Panel stands in a robot cell rest on M20 levelling screws. Under each screw we need a foot that spreads the load and fixes the stand to the concrete.

- The screw stands upright at the foot's centre and must be held there; a lock nut, 30 mm across flats, tightens down on the foot.
- Above the foot, 80 mm from the floor, lies a 70 mm wide bracket, centred on the screw. It runs off to one side as the stand's frame, at the same width.
- Two M12 bolts with 22 mm washers hold the foot. They screw into drop-in floor anchors, whose sleeves are 15 mm across. The concrete is drilled with the stand in place, straight down past the bracket.
- Each foot sees less than 1 kN down and about 300 N up.
- The yearly need is 1,200.

Drilling past the bracket sets the layout. The bracket covers 35 mm to each side of the screw, so I put the two anchor holes on a diagonal at (52, 52) and (−52, −52) mm. A drill or socket then comes straight down beside the bracket, and the 22 mm washers stay 6 mm outside it.

A plate of 150 × 150 mm leaves 23 mm from each hole's centre to the edges. The holes are 16 mm, which leaves an M12 bolt 2 mm of play all round. Drilling the concrete through the plate sets that size: the anchors' sleeves need a 15 mm masonry drill, which cuts up to 15.5 mm, so 15 mm holes would be up to 0.5 mm too small. The 22 mm washers still cover the holes by 3 mm all round.

The thickness is 20 mm because the M20 screw is threaded into the plate: that gives it eight pitches and lets the lock nut clamp it upright. The floor loads alone would need far less. S235 plate is laser cut with 8 mm corners, then drilled and tapped in a jig.

The part in build123d (millimetres):

```python
"""Floor plate."""

import math
from collections import namedtuple
from build123d import *

LEAD_IN = 0.8
SEAL_CONE = 20
PITCH = {3: 0.5, 4: 0.7, 5: 0.8, 6: 1, 8: 1.25, 10: 1.5, 12: 1.75, 16: 2, 20: 2.5, 24: 3}
TAP_DRILL = {3: 2.5, 4: 3.3, 5: 4.2, 6: 5, 8: 6.8, 10: 8.5, 12: 10.2, 16: 14, 20: 17.5, 24: 21}
DRILL_POINT, JIG_POINT, RUN_OUT = 140, 118, 3               # carbide drills, and those of the radial drill, which makes the reamed holes; pitches drilled past a blind thread
WAYS = {"+X": (1, 0, 0), "-X": (-1, 0, 0), "+Y": (0, 1, 0), "-Y": (0, -1, 0), "+Z": (0, 0, 1), "-Z": (0, 0, -1)}
Spot = namedtuple("Spot", "face d hole rise", defaults=(0, 8))              # a round flat, or a ring from hole to d
Flat = namedtuple("Flat", "face x0 x1 y0 y1 rise", defaults=(10,))          # a face milled right across
Bore = namedtuple("Bore", "face d depth cored fit rise seal", defaults=(0, True, 0, False))     # cored: its size as cast; rise: stock over its mouth; seal: it takes a lip seal
Slot = namedtuple("Slot", "face length width depth")                        # along the face's x, round at both ends
Tapped = namedtuple("Tapped", "face spots size depth through", defaults=(False,))
Drilled = namedtuple("Drilled", "face spots d depth sink_d sink", defaults=(0, 0))      # through, with a counterbore
Reamed = namedtuple("Reamed", "face spots d depth")


def facing(way, x=0, y=0, z=0):
    """The plane through that point that looks that way."""
    return Plane((x, y, z), x_dir=WAYS["+Y" if "X" in way else "+X"], z_dir=WAYS[way])


def belt(circles):
    """The face inside a belt that runs anticlockwise round circles (x, y, r); a negative r is a hollow corner."""
    normals = []
    for (x0, y0, r0), (x1, y1, r1) in zip(circles, circles[1:] + circles[:1]):
        normals.append(math.atan2(y1 - y0, x1 - x0) - math.acos((r0 - r1) / math.hypot(x1 - x0, y1 - y0)))
    on = lambda c, a: (c[0] + c[2] * math.cos(a), c[1] + c[2] * math.sin(a))
    edges = []
    for k, circle in enumerate(circles):
        a, b = normals[k - 1], normals[k]
        sweep = (b - a) % math.tau if circle[2] > 0 else -((a - b) % math.tau)
        edges += [Edge.make_three_point_arc(on(circle, a), on(circle, a + sweep / 2), on(circle, b)),
                  Edge.make_line(on(circle, b), on(circles[(k + 1) % len(circles)], b))]
    return Face(Wire(edges))


def revolved(points, plane=Plane.XY):
    """A solid of revolution about the plane's z from points (r, z), or (r, z, radius) at a round corner."""
    with BuildPart() as solid:
        with BuildSketch(Plane(plane.origin, plane.x_dir, -plane.y_dir)) as half:
            with BuildLine():
                Polyline(*[p[:2] for p in points], close=True)
            make_face()
            for r, z, radius in (p for p in points if len(p) > 2):
                fillet(half.vertices().sort_by_distance((r, z, 0))[0], radius)
        revolve(axis=Axis(plane.origin, plane.z_dir))
    return solid.part


def cone_length(fall, angle=SEAL_CONE):
    return fall / math.tan(math.radians(angle))


def drill_depth(hole):
    """How deep the full diameter of the drill goes under a thread or a reamed hole."""
    return hole.depth + (RUN_OUT * PITCH[hole.size] if isinstance(hole, Tapped) else 0.5)


def pilot_drill(hole):
    return TAP_DRILL[hole.size] if isinstance(hole, Tapped) else hole.d - 0.2


def hole_profile(hole):
    if isinstance(hole, Drilled):
        mouth = [(hole.sink_d / 2, 6), (hole.sink_d / 2, -hole.sink), (hole.d / 2, -hole.sink)] if hole.sink_d else [(hole.d / 2, 0)]
        return [(0, mouth[0][1]), *mouth, (hole.d / 2, -hole.depth), (0, -hole.depth)]
    r, core = (hole.size if isinstance(hole, Tapped) else hole.d) / 2, pilot_drill(hole) / 2
    if isinstance(hole, Tapped) and hole.through:
        return [(0, 0), (r, 0), (r, -hole.depth), (0, -hole.depth)]
    deep, point = drill_depth(hole), JIG_POINT if isinstance(hole, Reamed) else DRILL_POINT
    return [(0, 0), (r, 0), (r, -hole.depth), (core, -hole.depth), (core, -deep), (0, -deep - core / math.tan(math.radians(point / 2)))]


def lead_length(bore):
    return cone_length(LEAD_IN) if bore.seal else LEAD_IN


def machine(*features):
    """Cuts these features out of the piece in hand."""
    for f in features:
        with Locations(f.face):
            if isinstance(f, Spot):
                add(revolved([(f.hole / 2, 0), (f.d / 2, 0), (f.d / 2, f.rise), (f.hole / 2, f.rise)]), mode=Mode.SUBTRACT)
            elif isinstance(f, Flat):
                with Locations((f.x0, f.y0)):
                    Box(f.x1 - f.x0, f.y1 - f.y0, f.rise, align=Align.MIN, mode=Mode.SUBTRACT)
            elif isinstance(f, Bore):
                r, lead = f.d / 2, LEAD_IN * f.fit
                add(revolved([(0, f.rise), *[(r + lead, f.rise)] * bool(f.rise), (r + lead, 0), *[(r, -lead_length(f))] * f.fit, (r, -f.depth), (0, -f.depth)]), mode=Mode.SUBTRACT)
            elif isinstance(f, Slot):
                add(stadium(f.length, f.width, -f.depth, 0), mode=Mode.SUBTRACT)
            else:
                with Locations(*f.spots):
                    add(revolved(hole_profile(f)), mode=Mode.SUBTRACT)


def stadium(length, width, z0, z1):
    half = (length - width) / 2
    return Solid.extrude(Plane.XY.offset(z0) * belt([(-half, 0, width / 2), (half, 0, width / 2)]), (0, 0, z1 - z0))


FLOOR_PLATE = 150
FLOOR_THICK = 20
FLOOR_ANCHORS = [(-52, -52), (52, 52)]
JACK_THREAD = Tapped(facing("+Z", z=FLOOR_THICK), [(0, 0)], 20, FLOOR_THICK, True)
FLOOR_HOLES = Drilled(JACK_THREAD.face, FLOOR_ANCHORS, 16, FLOOR_THICK)     # they pass the anchors' 15 mm masonry drill, which cuts up to 15.5

with BuildPart() as plate:
    with BuildSketch():
        RectangleRounded(FLOOR_PLATE, FLOOR_PLATE, 8)
    extrude(amount=FLOOR_THICK)
    machine(JACK_THREAD, FLOOR_HOLES)

result = plate.part
```
